- Four of these hold a robot's forearm together. They draw two end pieces against the shoulders of an aluminium tube.
- Datum: inner face of the wrist-side end piece. It has an M6 thread 14 mm deep for each rod.
- The elbow-side end piece has its nut seat 391 mm from that face. The nut is an M6 flange nut, 6 mm high, and 10 mm is free beyond the seat.
- Clamping force: 6 kN a rod, kept through years of knocks and changing loads.
- A wire bundle is tied to one of the rods.
- Closed, dry space inside the forearm. It is opened for repairs, and the rods are used again.
- 6,000 a year.

Clamping at 6 kN puts 6,000 / 20.1 = 300 MPa in an M6 thread. That is a steady load for a rod that is reused, so I choose 42CrMo4, zinc plated.

Length works in its favour. Over 391 mm the 6 mm shank stretches by 6,000 x 391 / (28.3 x 210,000) = 0.39 mm. If the seats settle by 0.02 mm, only a twentieth of the force is lost.

The rod is 410 mm long: 11 mm in the end piece's thread, 391 mm to the nut seat and 8 mm beyond. The last 8 mm fill the nut and stand 2 mm proud, inside the 10 mm that is free.

Each end has 15 mm of thread and a 0.5 mm chamfer. Both ends are alike, so either may go in first. Its depth must be set, though: nothing stops it at 11 mm, and at the bottom of the 14 mm thread it would leave only 5 mm for the 6 mm nut. It is screwed in until 399 mm stands out of the end piece, with medium-strength threadlocker, left to cure, so that it doesn't turn with the nut. Wire, straightened and cut on a bending machine, needs only threading; the plain shank has no edge to chafe the bundle.

The model, in FreeCAD:

```python
"""Tie rod. Plain, with a thread at each end (not modelled).

z = 0 is the end that takes the nut; the inner face of the wrist-side end piece lies at z = 399.
"""

import FreeCAD as App
import Part
from FreeCAD import Vector

LEAD_IN = 0.5
ROD_M = 6
ROD_L = 410

profile = [
    (0, 0),
    (ROD_M / 2 - LEAD_IN, 0),
    (ROD_M / 2, LEAD_IN),
    (ROD_M / 2, ROD_L - LEAD_IN),
    (ROD_M / 2 - LEAD_IN, ROD_L),
    (0, ROD_L),
]

points = [Vector(r, 0, z) for r, z in profile]
half_section = Part.Face(Part.makePolygon(points + points[:1]))
piece = half_section.revolve(Vector(0, 0, 0), Vector(0, 0, 1), 360)

result = piece
Part.show(result)
```
